- The lower part of a robot vacuum's dust container. It slides out rearward, carries 1.5 N of dust and is rinsed under the tap. Users want to see how full it is.
- Datum: the floor under the robot's centre; y to the rear, z up.
- Bay: half width 90.5 at y 65, widening 4.8° per side. Rails reach in to x ±85.5, z 12.3 to 14.5, up to y 102.
- Outside the bay, the chassis runs out in a wing on each side, its top at z 26 and its tip near y 118. The side panels on the wings end at y 106.3; from there the container's rear wall carries on the robot's outside.
- A lid with 2 mm foam closes the top and the open front. Its underside is at z 63.6; the back of its front wall is at y 72.1 there and leans 0.6° forward toward the foot. The lid's knuckles, 11.4 mm wide, turn on 2 mm pins at x ±60, y 69, z 11.5. The pins are 18 mm long, with a straight knurl over 3 mm at one end.
- The lid's thumb catch needs an opening at x 28 to 44, z 33.5 to 45.8, in the rear wall.
- A latch slider, 32 mm wide, moves 3 mm vertically behind y 136.8; its ribs reach x ±18.5. A plate below it, its top at z 24, carries its spring and is held by two 2.2 mm tapping screws at x ±28.3, y 137.5.
- A roller, 9.5 × 10.5 mm, sits at y 130.3, z 9, on a pin like the lid's, pressed in from below.
- Room: radius 155, at least 6 mm above the floor.
- 60,000 a year.

To show the dust and survive a fall into the sink, the base is moulded in clear tinted PC, with walls of 2.4 mm. The sides follow the bay's taper, so the bin comes free of the walls as soon as it moves.

Grooves in both flanks take the rails with 0.1 mm above and below, which holds the bin level. The hinge lugs stand on either side of each knuckle with 0.3 mm of play, and their 1.986 mm bores grip the pins.

Sealing the lid must not need much force. A raised land only 1 mm wide runs round the rim and presses the foam from 2 to 1.4 mm. A lip at the front edge takes a clip-on seal along the hinge.

The latch runs in its own chimney, walled off from the dust, with 0.15 mm of play at its guides. The catch's opening is 17 × 13 mm, room for a fingertip. Grooves, hinge bores and this opening need slides in the mould.

The part in CadQuery (millimetres):

```python
"""Bin base."""

import math
import cadquery as cq

DRAFT = 0.6  # on the moulded walls
VESTIGE = 0.5  # room for what is left of a gate, where a face runs, slides or seats
SMALL_PILOT = 1.7
BOSS_D = 4.8  # boss for a small screw
UNDER = 10  # underside above the floor
RIM = 26
BODY_R = 155
TAIL_EDGE = 22
WING_SEAM = 107
HEIGHT = 72
BAY_FRONT, BAY_X, BAY_TAPER = 65, 90.5, 4.8
BIN_FRONT = 73
BIN_RIM = 61.6
BIN_WALL = 2.4
BIN_FLAT = 130
LID_ROOF = 63.6
JOINT_GAP = 1.4
LAND = 1
RAIL_X, RAIL_END, RAIL_Z, RAIL_PLAY = 85.5, 102, (12.3, 14.5), 0.1
HINGE_X, HINGE_Y, HINGE_Z, HINGE_W, KNUCKLE_W = 60, 69, 11.5, 18, 11.4
BIN_PIN_SEAT = 1.986
LID_WALL = (69.6, 72.1)
LID_CATCH_X = (28, 44)
LID_CATCH_Z = (33.5, 45.8)
SEAL_Z = (15, 18)
BIN_ROLLER_Y, BIN_ROLLER_Z, BIN_ROLLER_D, BIN_ROLLER_W = 130.3, 9, 9.5, 10.5
RELEASE_X = 16
RELEASE_Y = 136.8
RELEASE_ROOF = 24
RELEASE_TRAVEL = 3
GUIDE_X, GUIDE_Y, GUIDE_TOP, GUIDE_PLAY = 18.5, (142, 146), 59.2, 0.15
RELEASE_SCREW = (28.3, 137.5)

LEAN = math.tan(math.radians(DRAFT))


def polar(radius, angle, centre=(0, 0)):
    return centre[0] + radius * math.cos(math.radians(angle)), centre[1] + radius * math.sin(math.radians(angle))


def block(x0, x1, y0, y1, z0, z1, draft=0):
    """A box; it narrows toward z1 by the draft."""
    plane = cq.Workplane("XY", origin=((x0 + x1) / 2, (y0 + y1) / 2, z0))
    return plane.rect(x1 - x0, y1 - y0).extrude(z1 - z0, taper=draft)


def link(a, b, da, db, x0, x1):
    """Two circles and their tangents, drawn in (y, z), from x0 to x1."""
    ra, rb = da / 2, db / 2
    way = math.degrees(math.atan2(b[1] - a[1], b[0] - a[0]))
    spread = math.degrees(math.acos((ra - rb) / math.dist(a, b)))
    p, q, s, t = polar(ra, way + spread, a), polar(ra, way - spread, a), polar(rb, way - spread, b), polar(rb, way + spread, b)
    return (
        cq.Workplane("YZ", origin=(x0, 0, 0))
        .moveTo(*p)
        .threePointArc(polar(ra, way + 180, a), q)
        .lineTo(*s)
        .threePointArc(polar(rb, way, b), t)
        .close()
        .extrude(x1 - x0)
    )


def post(d, root, tip, at=(0, 0)):
    """A drafted boss, d across at its tip."""
    return cq.Workplane("XY", origin=(*at, root)).circle(d / 2 + (tip - root) * LEAN).extrude(tip - root, taper=DRAFT)


def turned(*points):
    """Revolves a section drawn in (radius, z)."""
    return cq.Workplane("XZ").polyline(points).close().revolve(360, (0, 0, 0), (0, 1, 0))


def both(solid):
    """A feature at +x, and its mirror image."""
    return solid.union(solid.mirror("YZ"))


def bay_x(y):
    return BAY_X + (y - BAY_FRONT) * math.tan(math.radians(BAY_TAPER))


def bin_plan(inset, front=BIN_FRONT):
    x0, x1 = bay_x(front) - 0.9 - inset, bay_x(170) - 0.9 - inset
    return [(x0, front), (x1, 170), (-x1, 170), (-x0, front)]


def bin_body(inset, top, front=BIN_FRONT):
    edge = TAIL_EDGE - 1 + 0.66 * inset
    round_ = turned(
        (0, UNDER + inset),
        (BIN_FLAT - 0.2 * inset, UNDER + inset),
        (BODY_R - 0.45 - inset, edge),
        (BODY_R - 0.45 - inset + LEAN * (top - edge), top),
        (0, top),
    )
    # the bay's walls spread upward: drawn from the wide end, then turned over
    height = top - UNDER + 1
    bay = (
        cq.Workplane("XY")
        .polyline(bin_plan(inset + 0.3, front))
        .close()
        .offset2D(height * LEAN, "intersection")
        .extrude(height, taper=DRAFT)
        .mirror("XY")
        .translate((0, 0, top))
    )
    return round_.intersect(bay)


def release_recess(more, z0, z1):
    y = RELEASE_Y - 0.3
    slope = (23 - 20) / (y - 131.5)
    side = (
        cq.Workplane("XY", origin=(0, 0, z0))
        .polyline([(23, 131.5), (33, 131.5), (39, 160), (23 - slope * (160 - 131.5), 160)])
        .close()
        .offset2D(-2)
        .offset2D(2 + more)  # rounds the corners
        .extrude(z1 - z0, taper=DRAFT)
    )
    return block(-25, 25, y - more, 170, z0, z1, DRAFT).union(both(side))


def release_guides(more):
    """The grooves in the bin for the release's two guide ribs."""
    low = RELEASE_ROOF + RELEASE_TRAVEL
    foot = UNDER + 10
    t = more + (low - foot) * LEAN
    return both(block(RELEASE_X - 2.4, GUIDE_X + t, GUIDE_Y[0] - t, GUIDE_Y[1] + t, foot, min(GUIDE_TOP + 0.7 * more, BIN_RIM), DRAFT))


def bin_pockets(share):
    """Roller well, release recess, chimney and its guides (share 0), or their hoods in the dust room (share 1)."""
    t = share * BIN_WALL
    chimney_x = RELEASE_X + 0.9 + t
    well_x, well_y = (BIN_ROLLER_W + 1.2) / 2 + t, (BIN_ROLLER_D + 1) / 2 + t
    return (
        release_recess(t, UNDER - 1, RELEASE_ROOF + t)
        .union(block(-chimney_x, chimney_x, RELEASE_Y - 0.3 - t, 170, UNDER + 10, BIN_RIM + 2 * (1 - share), DRAFT))
        .union(release_guides(GUIDE_PLAY + t))
        .union(block(-well_x, well_x, BIN_ROLLER_Y - 0.1 - well_y, BIN_ROLLER_Y - 0.1 + well_y,
                     UNDER - 1, BIN_ROLLER_Z + BIN_ROLLER_D / 2 + 0.6 + t, DRAFT))
    )


def rail_groove(more=0):
    return block(RAIL_X - 0.4 - more, 100, BIN_FRONT - 5, RAIL_END + 1 + more, RAIL_Z[0] - RAIL_PLAY - more, RAIL_Z[1] + RAIL_PLAY + more)


def bin_ear():
    """The rear wall runs on over the wing's tip; its foot is bevelled to ride up on it."""
    wall = turned((BODY_R - 1.6, RIM + 1.3), (BODY_R - 1, RIM + 0.3), (BODY_R - 0.45, RIM + 0.3), (BODY_R - 0.1, BIN_RIM), (BODY_R - 1.95, BIN_RIM))
    return wall.intersect(block(bay_x(122) - 2, 200, WING_SEAM + 0.7, 200, 0, HEIGHT))


def hinge_bore(d):
    return cq.Workplane("YZ", origin=(HINGE_X - HINGE_W / 2 - 1, 0, 0)).center(HINGE_Y, HINGE_Z).circle(d / 2).extrude(HINGE_W + 2)


def catch_window(end=160):
    """In the rear wall, wide enough for a fingertip."""
    return block(LID_CATCH_X[0] - 0.5, LID_CATCH_X[1] + 0.5, 142, end, LID_CATCH_Z[0] - 0.5, LID_CATCH_Z[1] + 0.2)


def joint_y(z):
    """The front edges of the base's side walls run parallel to the back of the lid."""
    return LID_WALL[1] + JOINT_GAP - (LID_ROOF - z) * LEAN


def before_joint():
    low = SEAL_Z[0] + 0.3
    return (
        cq.Workplane("YZ")
        .polyline([(60, low), (joint_y(low), low), (joint_y(HEIGHT), HEIGHT), (60, HEIGHT)])
        .close()
        .extrude(100, both=True)
    )


def rim_band(outer, inner, front, z0, z1):
    """A band along the base's rim and round the chimney, between two distances from the outside."""
    def within(t):
        plane = cq.Workplane("XY", origin=(0, 0, z0))
        plan = plane.polyline(bin_plan(t - 0.25, 60)).close().extrude(z1 - z0)
        disc = cq.Workplane("XY", origin=(0, 0, z0)).circle(BODY_R - t).extrude(z1 - z0)
        chimney = block(-RELEASE_X - 0.5 - t, RELEASE_X + 0.5 + t, RELEASE_Y + 0.1 - t, 170, z0 - 1, z1 + 1)
        return plan.intersect(disc).cut(chimney)
    return within(outer).cut(within(inner)).cut(block(-200, 200, 0, front, z0 - 1, z1 + 1))


inside = bin_body(1, BIN_RIM)
base = bin_body(0, BIN_RIM).cut(bin_body(BIN_WALL, BIN_RIM + 1, BIN_FRONT - 5))

# lip for the seal
lip = (
    cq.Workplane("YZ")
    .polyline([(BIN_FRONT, UNDER), (BIN_FRONT + 2.1, UNDER), (BIN_FRONT + 1.9, SEAL_Z[1] + 1.5), (BIN_FRONT + 0.1, SEAL_Z[1] + 1.5)])
    .close()
    .extrude(100, both=True)
)
standing = (
    bin_pockets(1)
    .union(both(rail_groove(1.8)))
    .union(both(post(BOSS_D, RELEASE_ROOF, RELEASE_ROOF + 6.3, RELEASE_SCREW)))
    .union(lip)
)
base = (
    base.union(standing.intersect(inside))
    .union(both(bin_ear()))
    .union(rim_band(0.8, 0.8 + LAND, BIN_FRONT - 1, BIN_RIM, LID_ROOF - JOINT_GAP))
    .cut(before_joint())
)

# hinge lugs and their gussets
lug = (HINGE_Y, HINGE_Z), (BIN_FRONT + 1, HINGE_Z + 0.5), 5, 4
gussets = (
    cq.Workplane("XY")
    .polyline([(HINGE_X + k * (HINGE_W / 2 + w), y) for k, w, y in (
        (-1, 0, HINGE_Y + 1.3), (1, 0, HINGE_Y + 1.3), (1, 2.5, BIN_FRONT + 0.5), (-1, 2.5, BIN_FRONT + 0.5))])
    .close()
    .extrude(RIM)
)
for k in (1, -1):
    base = base.union(both(link(*lug, HINGE_X + k * (KNUCKLE_W / 2 + 0.3), HINGE_X + k * HINGE_W / 2)))
    base = base.union(both(link(*lug, HINGE_X + k * HINGE_W / 2, HINGE_X + k * HINGE_W).intersect(gussets)))

# cheeks beside the roller
cheek = (
    cq.Workplane("YZ", origin=(BIN_ROLLER_W / 2 + 0.7, 0, 0))
    .polyline([(BIN_ROLLER_Y - 4, UNDER + 2), (BIN_ROLLER_Y - 2.4, BIN_ROLLER_Z - 1.6), (BIN_ROLLER_Y + 2.4, BIN_ROLLER_Z - 1.6), (BIN_ROLLER_Y + 4, UNDER + 3)])
    .close()
    .extrude(10.2 - BIN_ROLLER_W / 2 - 0.7)
)
base = base.union(both(cheek))

pilot = cq.Workplane("XY", origin=(*RELEASE_SCREW, RELEASE_ROOF - 1)).circle(SMALL_PILOT / 2).extrude(6.1)
label = (
    cq.Workplane("XY")
    .polyline([(-49, 86), (-44, 81.5), (49, 81.5), (49, 111), (-49, 111)])
    .close()
    .extrude(UNDER + 0.3)
    .edges("|Z")
    .edges(cq.selectors.BoxSelector((-50, 80, 0), (-43, 87, UNDER + 1)))
    .fillet(1)
    .edges("|Z")
    .edges(">X or >Y")
    .fillet(3)
)
base = (
    base.cut(bin_pockets(0))
    .cut(both(rail_groove()))
    .cut(both(hinge_bore(BIN_PIN_SEAT)))
    .cut(both(pilot))
    .cut(link((BIN_ROLLER_Y, BIN_ROLLER_Z), (BIN_ROLLER_Y, 0), 1.96, 1.96, -9.1, 9.1))
    .cut(label)
    .cut(catch_window())
    .cut(block(GUIDE_X, GUIDE_X + GUIDE_PLAY + VESTIGE + 0.1, *GUIDE_Y, RELEASE_ROOF, RELEASE_ROOF + RELEASE_TRAVEL + 2, DRAFT))  # clears the gate on the release's guide
)

result = base
```
